- Keeps an encoder's body from turning while the body, carried by the motor shaft, follows the shaft's runout.
- Datum: shaft axis, in the plane of the motor shield's rear face.
- Shield: two M3 threads at radius 30, at ±65°.
- Recess in the shield's rear face, about the axis: 51 mm across and 0.7 mm deep, and 2.5 mm deep within 46 mm. The 0.7 mm depth also reaches from X = −15.5 to 9, out to Y = ±29.
- Encoder: two M3 threads at radius 19, at 210° and 330°, in feet that face the shield.
- Encoder shaft: 12 mm across, turning through the middle at up to 3,500 rpm.
- Movement: 0.1 mm in any radial direction, with at most 20 N on the encoder's bearings.
- About the axis it must be stiff, since any twist reads as a position error.
- Room: radius 36, but clear of 10.6 mm circles at radius 35, 45° to the axes, and of everything beyond X = −25; at most 1 mm between the shield's rear face and the encoder feet.
- 5,000 a year.

Soft in two directions yet stiff in rotation points to crossed links. Two links along X join a middle plate to the shield, and two along Y join it to the encoder. Each pair bends sideways for one direction of runout. Torque only pushes and pulls the links along their length, where they are stiff.

All of it lies flat, so it is one blanking from 0.5 mm hard 301 strip, with no bends to vary. Only the outer tabs touch the shield: the rest hangs free over its recess, and the 1.65 mm heads of the encoder's screws sit in the deep part. The links are 1.5 mm wide. The outer pair is free over about 17 mm, so 2 × 12EI/L³ gives some 120 N/mm, or about 12 N for 0.1 mm. The inner pair is free over about 16 mm, which gives some 150 N/mm, or about 15 N, still under the 20 N allowed.

The middle plate has a 14 mm hole, 1 mm clear of the shaft all round. The screw tabs are 7 mm across with 3.4 mm holes, and the corners where links meet tabs are rounded to spare them from fatigue.

The part in CadQuery (millimetres):

```python
"""Torque arm. A cross flexure. Two links along X join the middle plate to the shield, and two along Y join it to the encoder; each pair bends sideways
and takes the torque as push and pull. It gives 0.1 mm in any radial direction for 12 to 15 N, and is stiff only about the axis."""

from math import cos, radians, sin, sqrt
import cadquery as cq

CLEARANCE = {3: 3.4, 4: 4.5}
ARM_T, ARM_LINK, ARM_BAR, ARM_SLOT, ARM_TAB, ARM_BORE = 0.5, 1.5, 6, 1.2, 7, 14
ARM_HALF, ARM_ROOTS = (14.5, 20), (-8, 10)  # the middle plate, and the X and Y at which the links leave it
ARM_IN_R, ARM_IN, ARM_OUT_R, ARM_OUT = 19, (210, 330), 30, (65, 295)


def polar(r, angle):
    return r * cos(radians(angle)), r * sin(radians(angle))


def circle_of(r, angles):
    return [polar(r, a) for a in angles]


def round_corners(plate, points):
    """Rounds the upright edge at each point that has a third number, its radius."""
    for x, y, *r in points:
        if r:
            plate = plate.edges(cq.selectors.NearestToPointSelector((x, y, ARM_T / 2))).fillet(r[0])
    return plate


(out_x, out_y), (in_x, in_y), (x, y), (root_x, root_y) = polar(ARM_OUT_R, ARM_OUT[0]), polar(ARM_IN_R, ARM_IN[1]), ARM_HALF, ARM_ROOTS
link, bay, r = ARM_LINK / 2, ARM_TAB / 2 + ARM_SLOT, 0.5
inner_link = [(x, in_y - bay, r), (in_x - bay, in_y - bay, 2), (in_x - bay, in_y + bay, 2), (x, in_y + bay, r), (x, root_y, r), (in_x - link, root_y, r),
              (in_x - link, in_y), (in_x + link, in_y), (in_x + link, root_y + ARM_BAR, 2)]
outer_link = [(root_x, y, 2), (root_x, out_y - link, 1), (out_x, out_y - link), (out_x, out_y + link), (-x, out_y + link, 2)]
outline = [(x, -y, 2), *inner_link, (x, root_y + ARM_BAR, r), (x, y, 2), *outer_link, (-x, root_y + ARM_BAR, r),
           *[(-u, v, *rest) for u, v, *rest in reversed(inner_link)], *[(u, -v, *rest) for u, v, *rest in reversed(outer_link)]]
tabs = circle_of(ARM_IN_R, ARM_IN) + circle_of(ARM_OUT_R, ARM_OUT)

# the corners where the links run into the round tabs
neck = sqrt((ARM_TAB / 2) ** 2 - link ** 2)
necks = [(side * in_x + edge, in_y + neck, 1) for side in (-1, 1) for edge in (-link, link)]
necks += [(out_x - neck, side * out_y + edge, 1) for side in (-1, 1) for edge in (-link, link)]

arm = cq.Workplane("XY").polyline([p[:2] for p in outline]).close().extrude(ARM_T)
arm = round_corners(arm, outline)
arm = arm.union(cq.Workplane("XY").pushPoints(tabs).circle(ARM_TAB / 2).extrude(ARM_T))
arm = round_corners(arm, necks)
arm = arm.faces(">Z").workplane(origin=(0, 0, 0)).pushPoints(tabs).hole(CLEARANCE[3])
arm = arm.faces(">Z").workplane(origin=(0, 0, 0)).hole(ARM_BORE)

result = arm
```
